When a fitter tightens the gas connection of a hob, the spanner's torque must reach the sheet-metal tray and not the gas pipe.

- Datum: midway between two 4.5 mm holes in the tray, on its upper surface. The holes lie at (0, ±19); M4 screws come up from below, and nobody can hold a nut above.
- The inlet fitting is a steel hexagon, 22 mm across flats. Its axis runs along x at y = -38, starting at x = 11 and running on past x = 45. One flat faces down, 3.1 mm above the tray.
- Load: 40 N·m about the vertical axis, at each connection.
- A sloping tray wall limits the part to x = 31.
- Dry, but with some condensation.
- 30,000 a year.

The torque acts in the plane of the tray, so a flat plate carries it best. It is stamped from 3 mm DC01 steel, which fills the gap under the hexagon and leaves 0.1 mm. A compound die cuts outline and holes in one stroke. The plate is welded to the hexagon and zinc plated afterwards.

The two screws share the torque as a couple: 40 / 0.038 = 1,050 N each. Their 5.4 mm holes take press-in M4 nuts, so the screws can be driven from below.

The plate is 40 x 75 mm, with 4 mm corners. A tongue runs under the hexagon for 19 mm, to x = 30, for the weld. Between weld and first screw the plate is about 35 mm wide. Its section modulus there is 3 x 35² / 6 = 610 mm³, so 40 N·m gives about 65 MPa, well within mild steel.

The model, in CadQuery:

```python
"""Inlet anchor. Welded under the nipple. It takes the installer's torque in its own plane to two screws, so that the tube bears none."""

import cadquery as cq

ANCHOR_T = 3
ANCHOR_HOLES = 38
ANCHOR_CORNER = 4
ANCHOR_OUTLINE = [(-10, 29), (-10, -27), (7, -46), (30, -46), (30, -24), (10, 29)]
CLINCH_HOLE = 5.4
ANCHOR_SCREWS = [(0, side * ANCHOR_HOLES / 2) for side in (-1, 1)]

anchor = (
    cq.Workplane("XY")
    .polyline(ANCHOR_OUTLINE)
    .close()
    .extrude(ANCHOR_T)
    .edges("|Z")
    .fillet(ANCHOR_CORNER)
)

screw_holes = (
    cq.Workplane("XY")
    .pushPoints(ANCHOR_SCREWS)
    .circle(CLINCH_HOLE / 2)
    .extrude(ANCHOR_T)
)

result = anchor.cut(screw_holes)
```
